Between each drone motor and the saddle on its arm goes a part that also carries the motor's speed controller. Datum: the rotor's axis, x outward along the arm.

- Saddle below: flat top, 46 mm along the arm and 35 across. A 3 mm dowel ends flush in it at x = 18 and must not climb out.
- Motor above: 46 mm foot, four M4 screws from below on a 35 mm circle at 45° to the arm. A spinning screw head, 7.6 mm across, stands 1.2 mm below the foot. The motor's lower bearing is 24 mm across.
- Controller lid above: 74 × 42 mm, centred at x = −79, with M3 threads at (−112, −18) and (−46, 18).
- The wiring rises through a rubber-lined slot, 42 × 16 mm, at x = −86.

Loads: 82 N lift, 3 N m torque, and 5 g on landing. Controller and lid weigh 0.1 kg. Wet with spray. Yearly need: 1,200.

Everything here meets on two parallel faces, so a flat plate does the job: 6061-T6, laser-cut, deburred and anodised.

It runs from x = −118 to 26 and is 44 mm wide, just beyond the lid and the saddle. The lid's end overhangs the saddle, which stops at x = −23. In a 5 g landing 0.1 kg gives 4.9 N, 56 mm from there: 0.27 N m. At 2 mm thickness and full width that is about 9 MPa, so strength doesn't set the thickness. The spinning screw head does: it reaches 1.2 mm down into the plate's middle hole, and the saddle's top is solid beneath it. 2 mm leaves 0.8 mm between them and keeps the plate light; at 1.2 mm or less the head would grind on the saddle, so the plate must not be thinned to save weight.

The middle hole is 22 mm. It clears the spinning screw head but is smaller than the 24 mm bearing, so a loose bearing can't drop out. The plate stays solid over the dowel and traps it.

Motor holes are 4.5 mm and lid holes 3.4 mm. The wiring slot matches its liner at 42 × 16 mm. Corners have a 7 mm radius.

The model, in build123d:

```python
"""Motor plate."""

import math
from build123d import *

CLEAR = {3: 3.4, 4: 4.5, 12: 12.2}
MOTOR_PCD = 35
MOTOR_PLATE_T, MOTOR_PLATE_W, MOTOR_PLATE_XS = 2, 44, (-118, 26)
ESC_X = -79
COVER_SCREWS = [(-33, -18), (33, 18)]
LEAD_SLOT_X = -86
LEAD_SLOT = (42, 16)
BEARING_D = 24


def polar(radius, degrees):
    return radius * math.cos(math.radians(degrees)), radius * math.sin(math.radians(degrees))


MOTOR_SCREWS = [polar(MOTOR_PCD / 2, 45 + 90 * k) for k in range(4)]


def motor_plate_outline():
    with BuildSketch() as plate:
        with Locations((sum(MOTOR_PLATE_XS) / 2, 0)):
            RectangleRounded(MOTOR_PLATE_XS[1] - MOTOR_PLATE_XS[0], MOTOR_PLATE_W, 7)
        Circle(BEARING_D / 2 - 1, mode=Mode.SUBTRACT)
        with Locations(*MOTOR_SCREWS):
            Circle(CLEAR[4] / 2, mode=Mode.SUBTRACT)
        with Locations(*[(ESC_X + x, y) for x, y in COVER_SCREWS]):
            Circle(CLEAR[3] / 2, mode=Mode.SUBTRACT)
        with Locations((LEAD_SLOT_X, 0)):
            SlotOverall(*LEAD_SLOT, mode=Mode.SUBTRACT)
    return plate.sketch


with BuildPart() as part:
    extrude(motor_plate_outline(), MOTOR_PLATE_T)

result = part.part
```
